When power fails, a pin has to stop a robot's motor shaft. Your part is the toothed wheel that the pin catches; 2400 a year.

It turns freely on a shaft of 37.96 mm and is squeezed between two friction rings, 40 mm inside and 50 mm outside, which let it slip at 4.9 N m; for a third of the wheels a weaker spring makes that 2.5 N m. Heights count from the lower ring's face.

The pin's axis is parallel to the shaft, 35 mm from its centre. Its 9.9 mm head rests 1.2 mm below the datum and rises to 2.0 mm above it. A 3.9 mm stem on the head always stands in the wheel's plane, and the teeth must pass it.

The shaft may turn at most 100° before it is caught. At full speed the blow on a tooth is estimated at up to 3.4 kN. The space is dry and closed.

Four teeth stand 90° apart, within the 100° allowed; three would need 120°. Their tips reach a radius of 32.2 mm. That overlaps the pin's head by 2.15 mm and still passes the stem with 0.85 mm to spare.

The wheel is 2 mm thick, so the risen head covers the full height of a tooth. A plain disc of 50 mm matches the friction rings, and the bore of 38.2 mm runs freely on the shaft.

The blow sets the tooth's shape. It is 4 mm wide at the tip and widens by 18° on each flank into R4 roots. Where the root radius ends, the tooth is about 7.5 mm wide, and 3.4 kN acts 4.4 mm further out: roughly 780 MPa. Mild steel would bend, so the wheel is C45, laser-cut from sheet and hardened. Both flanks are alike, because the shaft turns both ways. The tips have R1.

CAD program (CadQuery, mm):

```python
"""Large ratchet."""

import math
import cadquery as cq

RATCHET_T, RATCHET_TEETH, TOOTH_W, TOOTH_FLANK, TOOTH_ROOT_R, TOOTH_TIP_R = 2, 4, 4, 18, 4, 1
DISC_PLAY = 0.1
STEM_D = 4

seat_r, disc_r, catch_r = 19, 25, 35
tooth_r = catch_r - STEM_D / 2 - 0.8

root = TOOTH_W + 2 * (tooth_r - seat_r) * math.tan(math.radians(TOOTH_FLANK))
tooth = (
    cq.Workplane("XY")
    .polyline([(seat_r, -root / 2), (tooth_r, -TOOTH_W / 2), (tooth_r, TOOTH_W / 2), (seat_r, root / 2)])
    .close()
    .extrude(RATCHET_T)
)

ratchet = cq.Workplane("XY").circle(disc_r).extrude(RATCHET_T)
for i in range(RATCHET_TEETH):
    ratchet = ratchet.union(tooth.rotate((0, 0, 0), (0, 0, 1), i * 360 / RATCHET_TEETH))

ratchet = (
    ratchet
    .edges("|Z").filter(lambda e: math.hypot(e.Center().x, e.Center().y) < disc_r + 0.01)
    .fillet(TOOTH_ROOT_R)
    .edges("|Z").filter(lambda e: math.hypot(e.Center().x, e.Center().y) > tooth_r)
    .fillet(TOOTH_TIP_R)
    .cut(cq.Workplane("XY").circle(seat_r + DISC_PLAY).extrude(RATCHET_T))
    .rotate((0, 0, 0), (0, 0, 1), 180 / RATCHET_TEETH)
)

result = ratchet
```
